When a spraying drone is packed, each front arm swings in beside the body and needs something on the side rail to stop it and keep it there. Taking the rail's outer face and centreline as datum, the folded arm is a 45 mm tube whose axis passes 59.7 mm out and 60.3 mm below, dropping 10° toward the tail; the rail is 60 mm high, slopes up 7.6° toward the tail, and has thickened ribs for screws 8 mm above and below its centreline. A 50 N push at the motor becomes about 270 N on this part, the arm's weight pulls it outward with roughly 17 N, a bought rubber bumper 8 mm across and 5 mm high on a 4 mm stem is available to hold it, and 40,000 pieces a year must stand sun, chemicals and road shaking.

The tube arrives from outside, so the part is a J-shaped cradle, open outward and upward. It is moulded on its side in PA6-GF30, which draws the whole J in one pull, and then drilled.

- The back wall stands 37.1 mm from the rail, where it meets the tube's inner side and stops the arm.
- The lower lip lies 5 mm under the tube, which leaves room for its slope across the 26 mm width. It reaches 16 mm beyond the tube's axis.
- The bumper stands in that gap, 10 mm outboard of the axis. The arm rides over it and rests behind it, which resists the 17 N.
- The bumper alone does not keep the arm in on the road. The arm rises only 1 mm for each 10 mm that it swings in, so its weight pulls outward with a tenth of what the same load would give sideways: a sideways jolt of 0.5 g adds about 88 N and makes 105 N. The tube squeezes the bumper by about 1.4 mm, which holds 45 N at best. For the road a bought strap therefore goes round both folded front arms, close against the inboard side of their motor guards, where about 22 N on each arm holds the whole 105 N. The designer of the aircraft's packing is asked for it: polyester webbing 25 mm wide and 1.5 m long, with a cam buckle. It passes under the tail, behind the rear legs, and draws each arm against its hook's back wall, which is built for 270 N. A hard pull at the buckle would overload that wall: both runs of the strap draw on each arm, and the arm's leverage makes their force almost five times as large at the hook. A tag on the strap therefore says to draw it just taut, with 20 N at most on its free end. That puts about 190 N on the wall, and an inward jolt of 0.5 g adds 88 N less the weight's 17 N, which makes about 260 N, so the hook needs no change for it.
- Walls are 3.6 mm. A 3 mm web down the middle ties foot, shelf and cradle together against the 270 N push.
- Four screws enter the rail's ribs, 14 mm apart along it. The shape is symmetrical about its web, so one tool serves both sides.

The part in CadQuery (millimetres):

```python
"""Front arm hook."""

import math
import cadquery as cq

FRONT = dict(
    root_y=-322,
    root_z=358,
    sweep=30,  # from the X axis toward its end
    roll=-11.5,  # of the hinge pin round the arm, so that the arms nest
    fold=119,
)
REAR = dict(root_y=310, root_z=442)
ROOT_X = 192
HOLE_START = 0.5
DRAFT = 1
THREAD_DRAFT = 0.6
TAPPING_CLEAR = 3.9
TUBE_D = 45
PIN_X = 38
RAIL_X = 165
RAIL_WIDE = 25
RAIL_HIGH = 60
RAIL_RIB_Z = 8
HOOK_Y, HOOK_WIDE, HOOK_T, HOOK_PLAY, HOOK_TIP, HOOK_SCREW, HOOK_FOOT, HOOK_WEB = -146, 26, 3.6, 5, 16, 7, 16, 3
BUMPER_X = 10
BUMPER_STEM = 4


def sin(angle):
    return math.sin(math.radians(angle))


def cos(angle):
    return math.cos(math.radians(angle))


def tan(angle):
    return math.tan(math.radians(angle))


def rail_level(y):
    slope = (REAR["root_z"] - FRONT["root_z"]) / (REAR["root_y"] - FRONT["root_y"])
    return FRONT["root_z"] + (y - FRONT["root_y"]) * slope


def folded_tube(y):
    """Where the folded arm's axis passes y."""
    sweep, roll, fold = FRONT["sweep"], FRONT["roll"], FRONT["fold"]
    # Outward along the arm, and level toward the side that it folds to
    out, inward = cq.Vector(cos(sweep), -sin(sweep), 0), cq.Vector(sin(sweep), cos(sweep), 0)
    across = inward * cos(roll) + cq.Vector(0, 0, 1) * sin(roll)
    root = cq.Vector(ROOT_X, FRONT["root_y"], FRONT["root_z"])
    origin = root + across * (PIN_X * (1 - cos(fold))) + out * (PIN_X * sin(fold))
    along = across * sin(fold) + out * cos(fold)
    return origin + along * ((y - origin.y) / along.y)


# The cradle that a folded arm stops in. X runs out from the rail and Y up.
tube = folded_tube(HOOK_Y)
x, y = tube.x - RAIL_X - RAIL_WIDE, tube.z - rail_level(HOOK_Y)
tube_r = TUBE_D / 2
back = min(folded_tube(HOOK_Y + half * HOOK_WIDE / 2).x for half in (1, -1)) - RAIL_X - RAIL_WIDE - tube_r
jaw = y - tube_r - HOOK_PLAY
foot, knee = HOOK_FOOT, y + 15
tip = x + HOOK_TIP

horn = (
    cq.Workplane("XY")
    .moveTo(tip, knee)
    .lineTo(back - HOOK_T, knee)
    .lineTo(back - HOOK_T, jaw + tube_r)
    .tangentArcPoint((back + tube_r, jaw - HOOK_T), relative=False)
    .lineTo(tip, jaw - HOOK_T)
    .close()
    .extrude(HOOK_WIDE / 2, taper=DRAFT)
    .mirror("XY", union=True)
)

# The throat is widest at the sides of the hook and narrows to the middle
spread = HOOK_WIDE / 2 * tan(DRAFT)
heel = knee - HOOK_T - spread * math.tan(math.atan2(HOOK_T - 1, HOOK_T + 1) / 2)
throat = (
    cq.Workplane("XY")
    .workplane(offset=-HOOK_WIDE / 2)
    .moveTo(tip + 1, heel + HOOK_T + 1)
    .lineTo(back - spread - HOOK_T + 1, heel + HOOK_T + 1)
    .lineTo(back - spread, heel)
    .lineTo(back - spread, jaw + tube_r)
    .tangentArcPoint((back + tube_r, jaw - spread), relative=False)
    .lineTo(tip + 1, jaw - spread)
    .close()
    .extrude(HOOK_WIDE / 2, taper=DRAFT)
    .mirror("XY", union=True)
)

bracket = (
    cq.Workplane("XY")
    .polyline([
        (0, foot),
        (0, knee - 1),
        (2, knee - HOOK_T),
        (back - 3, knee - HOOK_T),
        (back - 3, knee),
        (HOOK_T, knee),
        (HOOK_T, foot),
    ])
    .close()
    .extrude(HOOK_WIDE / 2, taper=THREAD_DRAFT)
    .mirror("XY", union=True)
)

web = (
    cq.Workplane("XY")
    .workplane(offset=-HOOK_WEB / 2)
    .polyline([
        (2, foot - 1),
        (2, knee - 2),
        (back - 8, jaw - 10),
        (x + 5, jaw - 2),
        (back - 2, jaw - 2),
        (back - 2, -RAIL_HIGH / 2),
    ])
    .close()
    .extrude(HOOK_WEB)
    .edges(cq.selectors.NearestToPointSelector((back - 2, -RAIL_HIGH / 2, 0)))
    .fillet(20)
    .edges(cq.selectors.NearestToPointSelector((back - 2, jaw - 2, 0)))
    .fillet(tube_r + 2)
    .edges(cq.selectors.NearestToPointSelector((back - 8, jaw - 10, 0)))
    .fillet(20)
)

screw_holes = (
    cq.Workplane("YZ")
    .workplane(offset=-1)
    .rarray(2 * RAIL_RIB_Z, 2 * HOOK_SCREW, 2, 2)
    .circle(TAPPING_CLEAR / 2)
    .extrude(HOOK_T + 1 + HOLE_START)
)

bumper_hole = (
    cq.Workplane("XZ", origin=(x + BUMPER_X, jaw + HOLE_START, 0))
    .circle(BUMPER_STEM / 2)
    .extrude(HOLE_START + HOOK_T + 0.5)
)

result = horn.cut(throat).union(bracket).union(web).cut(screw_holes).cut(bumper_hole)
```
